- Guards a radiator on a vehicle's sloping tail and lets its cooling air through. 80 a year.
- Datum: the radiator's centre on the tail's outer face; x down the slope, y across, z outward.
- The radiator is 104 mm along x, 260 mm along y and 26 mm high.
- Two fans behind it blow through 88 mm openings.
- M5 threads in the tail at x ±55, y ±156.
- The slope is about 55° from level.
- Must stop branches and hands; expects rain, mud, sun and warm air from the radiator.

Air must leave more easily than it enters. The two fan openings total 12,200 mm², so the cowl has twelve slots of 10 x 120 mm, 14,400 mm² in all. Ribs 9 mm wide between them, and a 12 mm bar down the middle, keep branches and hands off the fins. If they were as thin as the 3 mm walls, a branch that pushes with 100 N on the middle of a 120 mm rib would give 100 x 120 / 8 / 13.5 = 111 MPa, where printed PA12 breaks at about 48 MPa. So the whole roof, with its ribs and bar, is 8 mm thick, which brings the rib down to 100 x 120 / 8 / 96 = 16 MPa.

The hood is 152 x 290 mm with 3 mm walls and clears the radiator's ends by 12 mm. Its roof falls from 59 mm near the upper edge to 40 mm at the lower one, which still leaves about 8 mm over the fins there. Rain and mud that come through the slots run down to the lower wall. If that were closed down to the tail, water could stand about 23 mm deep against the wall, and 6.5 mm deep against the radiator, before it reached the fan openings. So the foot of the wall has three notches 20 mm wide and 8 mm high, one in the middle and one near each end, which let it out.

A hollow hood with slots and side flanges would need a costly mould for 80 a year. Printing it in PA12 powder needs no tool and makes it in one piece. The two flanges are 4 mm thick and take four M5 screws, so the cowl comes off for cleaning. Paint protects the nylon from sunlight.

CAD program (CadQuery, mm):

```python
"""Radiator cowl."""

import cadquery as cq

CLEAR = {3: 3.4, 4: 4.5, 5: 5.5, 6: 6.6, 8: 9, 10: 11, 12: 13.5, 16: 17.5}
COWL_W, COWL_L, COWL_HIGH, COWL_LOW, COWL_SCREWS = 290, 152, 54, 35, (312, 110)
UP = (True, True, False)


def inset(points, by):
    """A closed, counter-clockwise polygon moved inward."""
    corners = [cq.Vector(*p) for p in points]
    ways = [(b - a).normalized() for a, b in zip(corners, corners[1:] + corners[:1])]
    lefts = [cq.Vector(-w.y, w.x) for w in ways]
    moved = [p + (a + b) * (by / (1 + a.dot(b))) for p, a, b in zip(corners, lefts[-1:] + lefts[:-1], lefts)]
    return [(p.x, p.y) for p in moved]


def make_cowl():
    """x runs down the tail's slope."""
    x, wall, roof = COWL_L / 2, 3, 8
    profile = [(-x, 0), (x, 0), (x - 8, COWL_LOW), (-x + 26, COWL_HIGH), (-x, COWL_HIGH - 12)]

    # The roof is thickened outward, so that its ribs and bar bear a branch
    outer = profile[:3] + [(px, pz + roof - wall) for px, pz in profile[2:]]
    inner = [(px, pz if pz > wall + 0.1 else 0) for px, pz in inset(profile, wall)]
    cowl = cq.Workplane("XZ").polyline(outer).close().extrude(COWL_W / 2, both=True)
    cowl = cowl.cut(cq.Workplane("XZ").polyline(inner).close().extrude(COWL_W / 2 - wall, both=True))

    flanges = cq.Workplane("XY").rarray(1, COWL_W + 20, 1, 2).box(COWL_L - 20, 20, 4, centered=UP)
    screws = cq.Workplane("XY").rarray(COWL_SCREWS[1], COWL_SCREWS[0], 2, 2).circle(CLEAR[5] / 2).extrude(4)
    cowl = cowl.union(flanges).cut(screws)

    # louvre slots
    slots = cq.Workplane("XY", origin=(5, 0, 25)).rarray(19, 132, 6, 2).box(10, 120, COWL_HIGH, centered=UP)
    # drain notches in the foot of the lower wall
    notches = cq.Workplane("XY", origin=(x, 0, 0)).rarray(1, 130, 1, 3).box(20, 20, 8, centered=UP)
    return cowl.cut(slots).cut(notches)


result = make_cowl()
```
